- The only control on a small flying camera: a thumb starts and stops it here, by feel.
- Datum: the tail wall's outer face, at the hole's centre; depths go inward.
- Hole: a level slot with round ends, 4.9 x 2.6 mm. The wall is 0.95 mm thick and parts at mid-height, so the button can be laid in before the top half closes.
- Switch plunger: 1.7 x 0.7 mm, tip at 2.0 mm depth, 0.3 mm off centre. It clicks after 0.2 mm with 3 N and bottoms at 0.4 mm.
- A circuit board's edge at 2.3 mm depth, just below centre, can take hard pushes.
- A USB socket's shell begins 4.1 mm to one side.
- The switch must stay open when nobody presses, and the button must not fall out.
- 30,000 a year.

It must be easy to feel, yet not be pressed by a pocket. The face stands 0.6 mm proud of the wall, and even fully pressed it stays just above it.

The stem is 4.6 x 2.3 mm, with 0.15 mm of play all round in the slot. Behind the wall a flange of 6 x 3.7 mm holds the button in. Its half length of 3 mm keeps it clear of the USB shell.

The flange's thickness sets the whole stroke. At 0.9 mm it leaves 0.15 mm before the plunger, so tolerances don't hold the switch closed. The click comes after 0.35 mm. At 0.45 mm the flange meets the board's edge, 0.1 mm before the switch would bottom, so a hard push goes into the board and not the switch.

I mould it in ABS, which takes a good surface, and gate it on the flange's back, out of sight and away from the plunger. The gate is 0.6 mm wide and sits at mid-height, 2.2 mm from the middle. There its stub also misses the board's edge, which begins 0.6 mm below centre, whichever way up the button is laid in. On that edge a stub of 0.1 mm would use up all the stroke that is left after the click. The front edge is rounded by 0.3 mm for the thumb.

The part in CadQuery (millimetres):

```python
"""Button. The origin is at the centre of the flange's front, 0.95 mm inside the wall's outer face; z points outward."""

import cadquery as cq

BUTTON_W = 4.6
BUTTON_H = 2.3
BUTTON_L = 1.55
BUTTON_LAP = 0.7
BUTTON_FLANGE_T = 0.9

flange = (
    cq.Workplane("XY")
    .rect(BUTTON_W + 2 * BUTTON_LAP, BUTTON_H + 2 * BUTTON_LAP)
    .extrude(-BUTTON_FLANGE_T)
    .edges("|Z")
    .fillet(0.8)
)

button = (
    cq.Workplane("XY")
    .slot2D(BUTTON_W, BUTTON_H)
    .extrude(BUTTON_L)
    .faces(">Z")
    .edges()
    .fillet(0.3)
    .union(flange)
)

result = button
```
